In a servo's gear train, a 29-tooth wheel 1.2 mm thick must turn together with a small gear that drives the output wheel; design the small gear, 3,000 a year. It runs greased on a fixed 1.2 mm pin and rests on the end of another gear, which is height 0. The output wheel has 31 teeth of module 0.3, 20°, shifted by -0.5; its axis is 6.0 away and its face runs from 0.3 to 2.5. The 29-tooth wheel is a separate piece made to suit this one, lies from 2.8 to 4.0, and brings 0.078 N m at stall. A thrust washer closes the space at 4.2, and 0.1 of end float is wanted. Another wheel, 8.94 across on an axis 5.55 away, has its top at height 0 and must be passed without touching.

The centres give 9 teeth, and a shift of 0.5 keeps them just clear of undercut, whose limit is 0.47. At stall they carry at most 78 / 1.35 = 58 N, before friction, on a 2.2 mm mesh, so I use 16MnCr5, case-hardened.

The wheel must not slip at 0.078 N m. The hob therefore runs on through the hub, and the teeth continue there as stubs. Ground to 2.665 over their tips, they centre the wheel and drive it positively. The full teeth, 3.51 across, form the shoulder it is pressed against.

The teeth start 0.3 up to pass over the neighbouring wheel. Below them a nose 2 mm across carries the thrust; it misses that wheel's rim by 0.08, and being smaller than the 2.25 root circle it lets the hob pass.

The bore is 1.21, which leaves 0.52 of metal under the roots. The length of 4.1 gives the 0.1 float.

CAD program (CadQuery, mm):

```python
"""Third pinion, drawn upside down: z = 0 is the hub's end, which is height 4.1 in the brief, and the nose is on top."""

import math
import cadquery as cq

BACKLASH = 0.005


class Gear:
    def __init__(self, teeth, shift, face, backlash=BACKLASH):
        self.teeth, self.shift, self.face, self.backlash = teeth, shift, face, backlash


MODULE, PRESSURE_ANGLE = 0.3, 20
THIRD_WHEEL = Gear(29, -0.6, 1.2)
THIRD_PINION = Gear(9, 0.5, 2.5)
TOPPING = 0.09  # off a pinion's tip diameter, which leaves its teeth a land


def tip_d(gear):
    return MODULE * (gear.teeth + 2 + 2 * gear.shift) - TOPPING * (gear.shift > 0)


PIN_D = 1.2
PIN_PLAY = 0.01
GEAR_BORE_D = PIN_D + PIN_PLAY


class Seat:  # a wheel's toothed hole, in which its pinion's teeth run on as stubs and drive it
    def __init__(self, bore, across):
        self.bore, self.across = bore, across


THIRD_SEAT = Seat(2.4, 2.65)
HUB_TIGHT, HUB_PROUD = 0.015, 0.1  # each wheel is pressed on the ground tips of those stubs, which centre it
NOSE_D = 2  # the third pinion's thrust nose
PASSING_GAP = 0.3  # between gears that pass over each other; the third pinion's thrust nose is as high
GEAR_CHAMFER = 0.1


def polar(radius, degrees):
    return radius * math.cos(math.radians(degrees)), radius * math.sin(math.radians(degrees))


def tooth_gaps(gear, height):
    """The involute gaps of a gear, as a hob cuts them; a tooth stands on +x."""
    pitch_r, pressure = MODULE * gear.teeth / 2, math.radians(PRESSURE_ANGLE)
    base_r, root_r = pitch_r * math.cos(pressure), pitch_r + MODULE * (gear.shift - 1.25)
    thickness = MODULE * (math.pi / 2 + 2 * gear.shift * math.tan(pressure)) - gear.backlash

    def half_gap(r):
        roll = math.acos(min(base_r / r, 1))
        return 180 / gear.teeth - math.degrees(thickness / 2 / pitch_r + math.tan(pressure) - pressure - math.tan(roll) + roll)

    end_r = tip_d(gear) / 2 + 0.05 * MODULE
    radii = [base_r + (end_r - base_r) * share for share in (0, 0.1, 0.3, 0.65, 1)]
    left = [polar(r, half_gap(r)) for r in radii]
    right = [polar(r, -half_gap(r)) for r in radii]
    root_left, root_right = polar(root_r, half_gap(base_r)), polar(root_r, -half_gap(base_r))
    gap = (
        cq.Workplane("XY")
        .moveTo(*root_left)
        .lineTo(*left[0])
        .threePointArc(left[1], left[2])
        .threePointArc(left[3], left[4])
        .lineTo(end_r + MODULE, 0)
        .lineTo(*right[4])
        .threePointArc(right[3], right[2])
        .threePointArc(right[1], right[0])
        .lineTo(*root_right)
        .threePointArc((root_r, 0), root_left)
        .close()
        .extrude(height)
        .val()
    )
    return cq.Workplane("XY").polarArray(0, 180 / gear.teeth, 360, gear.teeth).eachpoint(lambda loc: gap.moved(loc))


def hub_d(seat):
    return seat.across + HUB_TIGHT


def pinion_profile(gear, wheel, seat, nose=0):
    """Radius and height of each corner of a turned pinion, from the end of the hub that takes its wheel."""
    hub_r, shoulder = hub_d(seat) / 2, HUB_PROUD + wheel.face
    end = shoulder + gear.face
    corners = [(hub_r - GEAR_CHAMFER, 0), (hub_r, GEAR_CHAMFER), (hub_r, shoulder), (tip_d(gear) / 2, shoulder), (tip_d(gear) / 2, end)]
    return corners + ([(NOSE_D / 2, end), (NOSE_D / 2, end + nose)] if nose else [])


gear = THIRD_PINION
wheel = THIRD_WHEEL
seat = THIRD_SEAT
nose = PASSING_GAP

corners = pinion_profile(gear, wheel, seat, nose)
length, bore_r, mouth_r = corners[-1][1], GEAR_BORE_D / 2, GEAR_BORE_D / 2 + GEAR_CHAMFER

result = (
    cq.Workplane("XZ")
    .polyline([(mouth_r, 0), *corners, (mouth_r, length), (bore_r, length - GEAR_CHAMFER), (bore_r, GEAR_CHAMFER)])
    .close()
    .revolve(360, (0, 0, 0), (0, 1, 0))
    .cut(tooth_gaps(gear, HUB_PROUD + wheel.face + gear.face))
)
```
